- Job: a hand lever that locks a drone's folding arm open by drawing a roller on the arm toward the lever's own pivot.
- Datum: the arm's axis where it leaves the fixed shoulder's flat end face; x to the tail, y up.
- Pivot: steel sleeve, 14 mm, at (-14, 40), fixed to the shoulder. It is eccentric by 0.8 mm for adjustment, and its collar stands 10 mm off the face.
- Roller: 16 mm, at (33, 24) when locked.
- The arm's round collar, 62 mm, is centred on the datum at the face. The arm leans 9.6° to the tail from square with the face, so at the lever's outer side the collar lies 1.7 mm further that way.
- The lever carries a safety hook on an M6 screw at (52, 31), and the hook's 3 mm stop pin at (63.9, 32.3). The hook catches an 8 mm pin on the arm at (41, -14).
- Load: 2.6 kN of draw, held through vibration; it must not creep open.
- Opens by about 95°, with a gloved hand.
- Mud, spray residue, hosing.
- 4,000 a year, for left and right arms.

The lever must pull hard, stay shut and give a little, so that the draw survives wear. I cut it from 9.53 mm plate, which turns freely under the sleeve's collar at 10 mm.

A jaw reaches over the roller and bears on its far side with a straight flank. The flank leans 2° past square to the line from pivot to roller, so it passes dead centre just before the lever is shut, and the load then holds it closed.

The bridge over the roller is the spring. Beside the jaw it is about 13 mm deep and 16 mm off the line of pull: 2,600 x 16 = 42 N m, or about 180 MPa with the direct pull. The inner corner by the jaw sees more than that, so I use 7075-T6, which yields near 500.

An arc of 64.6 mm diameter clears the collar. The tip lies 97 mm from the pivot, for the hand. All holes go straight through a flat plate, so one piece serves both arms turned over. It is anodised red, so an open lock shows.

The part in build123d (millimetres):

```python
"""Lever. x and y are the brief's; z = 0 is the middle of the plate, about 5 mm off the shoulder's face."""

import math
from collections import namedtuple
from functools import cache
from build123d import *

COLLAR_D = 62
LEVER_PIVOT = (-14, 40)
HOOK_PIVOT = (52, 31)
CATCH_AT = (41, -14)
LEVER_T = 9.53
LEVER_PIN = (14, 10)
CAM_AT = (33, 24)
CAM_D = 16
PAST_CENTRE = 2
STOP_PIN = 3
STOP_REACH = 12
STOP_ANGLE = 20
PITCH = {3: 0.5, 4: 0.7, 5: 0.8, 6: 1, 8: 1.25, 10: 1.5, 12: 1.5}  # M12 is the fine thread
CUT = Mode.SUBTRACT
ASIDE = Mode.PRIVATE
X, Y, Z = Vector(1, 0, 0), Vector(0, 1, 0), Vector(0, 0, 1)


def tan(degrees):
    return math.tan(math.radians(degrees))


def polar(r, degrees):
    return r * math.cos(math.radians(degrees)), r * math.sin(math.radians(degrees))


def point(frame, x, y, z):
    return (frame * Pos(x, y, z)).position


def way(frame, v):
    return point(frame, *v) - frame.position


def sketch(points, axis="z", at=0, inset=0, frame=Location()):
    """A face across an axis, through corners (a, b) or (a, b, radius), drawn in by inset."""
    flat = [Vector(p[0], p[1]) for p in points]
    sense = math.copysign(1, sum(a.cross(b).Z for a, b in zip(flat, flat[1:] + flat[:1])))
    lift = {"x": lambda v: Vector(at, v.X, v.Y), "y": lambda v: Vector(v.X, at, v.Y), "z": lambda v: Vector(v.X, v.Y, at)}[axis]
    corners = []
    for k, p in enumerate(flat):
        a, b = (p - flat[k - 1]).normalized(), (flat[(k + 1) % len(flat)] - p).normalized()
        p = p + (Z.cross(a) + Z.cross(b)) * (sense * inset / (1 + a.dot(b)))
        turn = math.atan2(a.cross(b).Z, a.dot(b))
        if len(points[k]) > 2 and points[k][2]:
            r = max(points[k][2] - inset * sense * math.copysign(1, turn), 0.3)
            reach = r * math.tan(abs(turn) / 2)
            corners.append([p - a * reach, p + (b - a).normalized() * (r / math.cos(turn / 2) - r), p + b * reach])
        else:
            corners.append([p])
    edges = []
    for here, there in zip(corners, corners[1:] + corners[:1]):
        if len(here) == 3:
            edges.append(Edge.make_three_point_arc(*map(lift, here)))
        if (here[-1] - there[0]).length > 1e-5:
            edges.append(Edge.make_line(lift(here[-1]), lift(there[0])))
    return frame * Face(Wire(edges))


def pad(points, axis, start, end, draft=0, inset=0, frame=Location(), mode=Mode.ADD):
    """Extrudes an outline along an axis from start to end, leaning in by the draft."""
    face = sketch(points, axis, start, inset, frame)
    if draft:
        return loft([face, sketch(points, axis, end, inset + abs(end - start) * tan(draft), frame)], ruled=True, mode=mode)
    return extrude(face, amount=abs(end - start), dir=way(frame, {"x": X, "y": Y, "z": Z}[axis] * (end - start)), mode=mode)


def turned(profile, frame=Location(), mode=Mode.ADD):
    """Revolves an outline of (radius, height) about the frame's z."""
    return revolve(sketch(profile, "y", frame=frame), Axis(frame.position, way(frame, Z)), mode=mode)


def post(at, along, d, length, draft=0, mode=Mode.ADD):
    """A round boss or bore from a point, narrowing by the draft."""
    return turned([(0, 0), (d / 2, 0), (d / 2 - length * tan(draft), length), (0, length)], Plane(at, z_dir=along).location, mode)


Bore = namedtuple("Bore", "at along d depth kind lead", defaults=["clear", 0])  # kind: clear, pilot, tap, ream or spot (flat bottom); lead: the chamfer at its mouth


def bore_solid(b):
    """A tapped hole stands at its major diameter, over the tap drill's run-out and point."""
    r, core = b.d / 2, (b.d - PITCH[b.d]) / 2 if b.kind == "tap" else b.d / 2
    run_out = [(core, b.depth), (core, b.depth + 2 * PITCH[b.d])] if b.kind == "tap" else []
    tip = (run_out[-1][1] if run_out else b.depth) + (0 if b.kind == "spot" else 0.6 * core)
    mouth = [(r + b.lead, 0), (r, b.lead)] if b.lead else [(r, 0)]
    return turned([(0, 0), *mouth, (r, b.depth), *run_out, (0, tip)], Plane(b.at, z_dir=b.along).location, ASIDE)


def drill(bores):
    if bores:
        add([bore_solid(b) for b in bores], mode=CUT)


HOOK_L = math.dist(CATCH_AT, HOOK_PIVOT)
JAW = Pos(*CATCH_AT) * Rot(0, 0, math.degrees(math.atan2(CATCH_AT[0] - HOOK_PIVOT[0], HOOK_PIVOT[1] - CATCH_AT[1])))  # y toward the hook's pivot
HOOK_EYE = JAW * Pos(0, HOOK_L)
HOOK_STOP = point(HOOK_EYE, *polar(STOP_REACH, STOP_ANGLE), 0)
FLANK = Pos(*CAM_AT) * Rot(0, 0, math.degrees(math.atan2(CAM_AT[1] - LEVER_PIVOT[1], CAM_AT[0] - LEVER_PIVOT[0])) - PAST_CENTRE)  # x away from the lever's pivot
LEVER_JAW = [(*tuple(point(FLANK, CAM_D / 2 + x, y, 0))[:2], r) for x, y, r in ((13, 0, 12), (8, -14, 3), (2, -14, 1), (0, -9, 6), (0, 11.6, 5))]
LEVER = [(-8, 29.5), (-24.5, 29.5, 10.4), (-24.5, 40.5, 3), (-30, 47, 2), (-18, 52.5, 8), (6, 55, 25), (34, 47, 20), (52, 40.5, 10), (82, 41, 3), (83, 32, 3), (66, 26, 8), (56, 22, 4), *LEVER_JAW, (-2, CAM_AT[1] + CAM_D / 2)]


def lever_holes():
    return [Bore((*LEVER_PIVOT, 6), -Z, LEVER_PIN[0], 13, "ream"), Bore((*HOOK_PIVOT, 6), -Z, 6, 13.5, "tap"), Bore(HOOK_STOP + Z * 6, -Z, STOP_PIN - 0.02, 13, "ream")]


@cache
def lever_blank():
    with BuildPart() as lever:
        pad(LEVER, "z", -LEVER_T / 2, LEVER_T / 2)
        post((1.3, 0, -6), Z, COLLAR_D + 2.6, 12, mode=CUT)  # room for the collar
    return lever.part


with BuildPart() as lever:
    add(lever_blank())
    drill(lever_holes())

result = lever.part
```
